Inside an underwater vehicle's tubular hull, one carrier holds the electronics and slides in from the stern. Datum is the hull's rear face, on its axis. The bore is 94 mm, opened to 96 mm from 18 to 85 mm ahead; at 86 mm ahead it steps down to 78 mm, and that step has two M3 threads, 43 mm either side of the axis. The leads come through the 78 mm bore. Astern, a clear dome of 43 mm inside radius is centred 8 mm behind the datum, and its spigot, about as wide inside, reaches 6 mm into the bore. The carrier takes a power board of 82 × 70 mm (holes 74 × 62), which must shed heat, and a control board of 70 × 62 mm (holes 62 × 54). In the dome it carries a camera on the axis, with a 14 mm barrel and screws 20 mm apart, a light ring on screws 40 mm apart, and a compass on posts 16 mm apart. 250 a year.

Two boards and a camera plate at right angles to them suggest one sheet with two bends. It is 1.5 mm 5052, which bends without cracking and spreads the power board's heat.

The tray is 104 mm long and 72 mm wide, and lies 17.5 mm below the axis, so one board fits above it and one below. Its standoffs press into 4.2 mm holes.

At the front, two ears fold up to the threads. Between them the sheet is cut away, which leaves the way open for the leads. Two screws alone would let the tail sag, so small wings, 86.6 mm across, catch it in the bore, 10 to 16 mm ahead of the datum, between the dome's spigot and the wider bore. Their corners lie at √(43.3² + 17.5²) = 46.7 mm, against 47 mm, so the tail sinks √(47² − 43.3²) − 17.5 = 0.8 mm before they touch.

The rear plate stands 18 mm behind the hull, in the dome. It narrows from 52 mm to a mast of 26 mm that lifts the compass clear of the camera. The mast's corners reach 38 mm from the axis, and the dome leaves 41.8 mm there.

The part in CadQuery (millimetres):

```python
"""Chassis."""

import cadquery as cq

SIDES = (-1, 1)  # across the tray: starboard, port
CLEAR = {2: 2.4, 2.5: 2.9, 3: 3.4, 4: 4.5, 5: 5.5}
SHEET = 1.5
BAND = (86, 164)
BAND_SCREW_R = 43
TRAY_Z = -17.5
TRAY_W = 72
TRAY_AFT = -18
STANDOFF_D = 4.2
TRAY_L = BAND[0] - TRAY_AFT
EAR_W, EAR_END = 9, 3.3
WING, WING_W = (28, 34), 86.6  # the tray's wings, which catch a sagging tail in the hull's bore
REAR_PLATE, REAR_LENS_HOLE, REAR_SCREW_X, LED_POST_X, COMPASS_Z, COMPASS_X = (52, 13, 26, 36), 15, 10, 20, 28, 8
POWER_AT = 59
POWER_HOLES = (74, 62)
CONTROL_AT = 61
CONTROL_HOLES = (62, 54)


def corners(size):
    return [(u * size[0] / 2, v * size[1] / 2) for u in SIDES for v in SIDES]


POWER_POSTS = [(POWER_AT + x, y) for x, y in corners(POWER_HOLES)]
CONTROL_POSTS = [(CONTROL_AT + x, y) for x, y in corners(CONTROL_HOLES)]

# A tray along x, which points ahead. Its rear plate carries camera, LED ring and compass; its front ears are screwed to the step in the hull's bore.
# x = 0 is the rear plate's rear face, 18 mm behind the hull's rear face, and z = 0 is the tray's underside, 17.5 mm below the hull's axis.
plate_w, plate_top, mast_w, mast_top = REAR_PLATE
ear = BAND_SCREW_R + EAR_END

tray_half = [
    (0, plate_w / 2),
    (14, plate_w / 2),
    (17, TRAY_W / 2),
    (WING[0] - 5, TRAY_W / 2),
    (WING[0], WING_W / 2),
    (WING[1], WING_W / 2),
    (WING[1] + 5, TRAY_W / 2),
    (TRAY_L, TRAY_W / 2),
]
tray = (
    cq.Workplane("XY")
    .polyline([(x, -y) for x, y in tray_half] + tray_half[::-1])
    .close()
    .pushPoints(POWER_POSTS + CONTROL_POSTS)
    .circle(STANDOFF_D / 2)
    .extrude(SHEET)
)

# the upright plates are drawn about the hull's axis
rear_half = [
    (plate_w / 2, TRAY_Z),
    (plate_w / 2, plate_top),
    (mast_w / 2, plate_top + 6),
    (mast_w / 2, mast_top),
]
rear = (
    cq.Workplane("YZ", origin=(0, 0, -TRAY_Z))
    .polyline([(-y, z) for y, z in rear_half] + rear_half[::-1])
    .close()
    .pushPoints([(s * LED_POST_X, 0) for s in SIDES])
    .circle(STANDOFF_D / 2)
    .pushPoints([(0, 0)])
    .circle(REAR_LENS_HOLE / 2)
    .pushPoints([(s * REAR_SCREW_X, 0) for s in SIDES])
    .circle(CLEAR[2] / 2)
    .pushPoints([(s * COMPASS_X, COMPASS_Z) for s in SIDES])
    .circle(CLEAR[3] / 2)
    .extrude(SHEET)
)

front_half = [
    (TRAY_W / 2, TRAY_Z),
    (TRAY_W / 2, -EAR_W / 2 - 4),
    (ear, -EAR_W / 2),
    (ear, EAR_W / 2),
    (TRAY_W / 2 - 2, EAR_W / 2),
    (TRAY_W / 2 - 10, -EAR_W),
]
front = (
    cq.Workplane("YZ", origin=(TRAY_L - SHEET, 0, -TRAY_Z))
    .polyline([(-y, z) for y, z in front_half] + front_half[::-1])
    .close()
    .pushPoints([(s * BAND_SCREW_R, 0) for s in SIDES])
    .circle(CLEAR[3] / 2)
    .extrude(SHEET)
)

sheet = tray.union(rear).union(front)

# the bends; their inside radius is one thickness
sheet = sheet.edges("|Y").filter(lambda e: abs(e.Center().z - SHEET) < 0.01).fillet(SHEET)
sheet = sheet.edges("|Y").filter(lambda e: abs(e.Center().z) < 0.01).fillet(2 * SHEET)

result = sheet
```
